The thigh of a humanoid robot consists of two 8 mm side plates whose inner faces must stay 100 mm apart, and spacers near the front edge tie them into one frame. Each plate offers a 9 mm hole for an M8 screw that pulls about 10 kN, with 14 mm of flat metal round the hole's centre. If the 1.43 kN on one leg enters through one plate only, half of it crosses to the other through two spacers, about 0.36 kN each; 200 a year, indoors.

A plain round bar does this job, so the post is turned from 6061-T6: 18 mm in diameter, faced to 100 mm, with an M8 thread 18 mm deep in each end. The length is the dimension that counts, because it sets the distance between the plates.

The crossing load bends the post like a beam held at both ends: 360 N x 50 mm = 18 N m. Over the threaded ends the section modulus is about 550 mm³, so the stress is 33 MPa.

The ends must also stay flat on the plates. Between the 9 mm hole and the 0.5 mm chamfer a ring of 163 mm² remains, and 10 kN presses on it with 61 MPa. That ring opens only above about 27 N m, half as much again as the load. At 18 mm the post also stays well inside the flat area round the hole.

The model, in build123d:

```python
"""Thigh post."""

import math
from functools import cache
from typing import NamedTuple
from build123d import *

LEAD_IN = 0.5                   # chamfer on pilots, seats and shaft ends
PITCH = {2: 0.4, 2.5: 0.45, 3: 0.5, 4: 0.7, 5: 0.8, 6: 1, 8: 1.25, 10: 1.5}
BEARINGS = {"688": (8, 10.6, 16, 5), "6802": (15, 17.9, 24, 5), "6803": (17, 19.9, 26, 5), "6904": (20, 25.6, 37, 9)}   # bore, inner ring, outside, width
SHIELD = 3.5
COVER_END = 2
BOARD, BOARD_D, BOARD_CIRCLE, BOARD_SCREW = 1.6, 66, 59, 2.5
BULKHEAD, BULKHEAD_WEB = 7, 3   # the housing's wall between reducer and motor, and what its recess leaves


class Brake(NamedTuple):
    name: str
    d: float
    length: float
    circle: float
    slip: float                 # N m at which its hub slips
    grams: tuple                # of body and disc


class Module(NamedTuple):
    name: str
    d: float                    # over the reducer's case
    gear: float                 # reducer length
    race: float                 # of which the output bearing takes so much
    shoulder: float             # the face by which it is mounted
    barrel: float
    bolts: int                  # through the case, and as many on the output
    case_circle: float
    case_screw: float
    out_d: float
    out_circle: float
    out_screw: float
    spigot: float
    spline: float               # pitch diameter of the gear
    stator: float
    air_gap: float              # diameter between stator and rotor
    yoke: float                 # bore of the rotor's magnet ring
    stack: float
    coil: float                 # height of the end turns
    bearing: str
    tie_circle: float
    tie: float
    rib: float                  # end shield to driver board
    headroom: float             # driver board to cover
    board_d: float = BOARD_D
    board_circle: float = BOARD_CIRCLE
    board_screw: float = BOARD_SCREW
    pin: float = 4              # output encoder pin
    socket_y: float = -20
    plug_y: float = 27.5        # the motor's plug
    plug: tuple = (3.3, 1.9, 8)                       # its pitch, the board's holes for its socket, and its height
    lead: tuple = (4, 8.5)      # the sleeve round the motor's leads, and the width of their slot
    pad: tuple = (38, 7, 18, 3.5)                     # thermal pad over the transistors: length, width, y, free thickness
    brake: Brake = None
    recess: tuple = (BULKHEAD - BULKHEAD_WEB, 2)      # for the end turns, in the housing and in the end shield
    fluted: bool = False

    @property
    def necked(self):
        """A long-cup reducer is mounted by its own flange, and its neck runs on through the ring."""
        return self.shoulder < self.gear

    @property
    def bulkhead(self):
        return self.gear + BULKHEAD

    @property
    def iron(self):
        return self.bulkhead - self.recess[0] + 1 + self.coil

    @property
    def back(self):
        return self.iron + self.stack + self.coil + 2 - self.recess[1]

    @property
    def hub(self):
        """Depths between which the rotor sits on its shaft; the magnet ring overhangs the bearings."""
        return self.iron + self.recess[0], self.iron + self.stack - self.recess[1]

    @property
    def board(self):
        return self.back + SHIELD + self.rib

    @property
    def length(self):
        return self.board + BOARD + self.headroom + COVER_END

    @property
    def pilot(self):
        """The barrel as turned, to slide into its ring."""
        return round(0.9985 * self.barrel, 2)

    @property
    def journal(self):
        return BEARINGS[self.bearing][0]

    @property
    def sink(self):
        """Depth of the counterbores in the case."""
        return max(self.case_screw, 5)

    @property
    def micro(self):
        """It takes a bought drive board."""
        return self.board_d < BOARD_D

    @property
    def stop_pin(self):
        return self.case_screw + 1


LARGE = Module("Large", 140, 36, 16, 43, 116, 8, 128, 6, 104, 76, 6, 40, 92, 100, 76, 66, 20, 3.5, "6803", 107, 3, 8, 3.9, 96, 89, socket_y=-39, plug_y=40, plug=(6, 3, 10.5), lead=(6, 11.5), pad=(68, 10, 21, 2))
IDLER_GAP = 14
HIP_HALF = (LARGE.length + IDLER_GAP) / 2
THIGH_POST_D = 18


def section_of(corners):
    """Half section of a round piece from (diameter, z) or (diameter, z, chamfer) corners."""
    points = []
    for before, here, after in zip(corners[-1:] + corners[:-1], corners, corners[1:] + corners[:1]):
        p = Vector(here[0] / 2, here[1])
        points += [p + (Vector(q[0] / 2, q[1]) - p).normalized() * here[2] for q in (before, after)] if len(here) > 2 else [p]
    return Plane.XZ * Face(Wire.make_polygon(points))


def spun(corners):
    return Solid.revolve(section_of(corners), 360, Axis.Z)


def at_points(plane, points, tool):
    return [tool.moved(plane.location * Pos(*p)) for p in points]


def thread_depth(screw):
    return 2 * screw + 2


def taps(plane, points, screw, depth=None):
    """Blind tapped holes, drilled three pitches deeper than the thread."""
    depth, core = depth or thread_depth(screw), round((screw - PITCH[screw]) * 20) / 20
    floor = depth + 3 * PITCH[screw]
    return at_points(plane, points, spun([(0, 0), (screw, 0), (screw, -depth), (core, -depth), (core, -floor), (0, -floor - core / 2 / math.tan(math.radians(59)))]))


def facing(way, at, x_dir=None):
    """The plane that looks along a signed axis ("+X") and cuts that axis at a coordinate; on it, points are (y, z), (x, z) or (x, y), the first one reversed on -X, +Y and -Z."""
    normal = Vector(*[(way[1] == a) * (1 if way[0] == "+" else -1) for a in "XYZ"])
    across = x_dir or {"+X": (0, 1, 0), "-X": (0, -1, 0), "+Y": (-1, 0, 0), "-Y": (1, 0, 0), "+Z": (1, 0, 0), "-Z": (-1, 0, 0)}[way]
    return Plane(Vector(*[(way[1] == a) * at for a in "XYZ"]), x_dir=across, z_dir=normal)


def cut(tools):
    add(tools, mode=Mode.SUBTRACT)


def post_section():
    return [(0, 0), (THIGH_POST_D, 0, LEAD_IN), (THIGH_POST_D, 2 * HIP_HALF, LEAD_IN), (0, 2 * HIP_HALF)]


@cache
def make_thigh_post():
    with BuildPart() as part:
        revolve(section_of(post_section()), Axis.Z)
        cut(taps(facing("+Z", 2 * HIP_HALF), [(0, 0)], 8) + taps(facing("-Z", 0), [(0, 0)], 8))
    return part.part


result = make_thigh_post()
```
